Two ball bearings, 12 x 28 x 8 mm, carry a 12 mm shaft that turns at 4,840 rpm in a robot's wrist. Their outer rings sit against the two sides of a land 18 mm wide, which has a 24 mm bore. Something must hold the inner rings apart when an end screw clamps everything on the shaft with about 4 kN. The inner rings' faces are about 17 mm across. It runs in oil mist, and 400 are needed a year.

The length decides how the bearings run. If the part is shorter than the land, the end screw squeezes the balls, and if it is longer, the outer rings are forced off the land. So it is drilled and parted from bright C45 bar, then faced to 18 mm, and only the end faces need care.

The outside is 16 mm, a stock size of bar that needs no turning. It stays inside the 17 mm face of the inner rings, so it touches no other part of them, and clears the land by 4 mm. The bore is 12.2 mm, which slides over the shaft and leaves the centring to the bearings.

The section is 84 mm², so the clamping stress is 4,000 / 84 = 48 MPa. A sleeve only 13 mm outside would have 16 mm² and 250 MPa. Tumbling removes the burrs, which would tilt a ring.

The model, in CadQuery:

```python
"""Bearing spacer."""

import cadquery as cq

BEARING_SPACER = [(12.2, 0), (16, 0), (16, 18), (12.2, 18)]

(bore, _), (outside, _), (_, length), _ = BEARING_SPACER

result = cq.Workplane("XY").circle(outside / 2).circle(bore / 2).extrude(length)
```
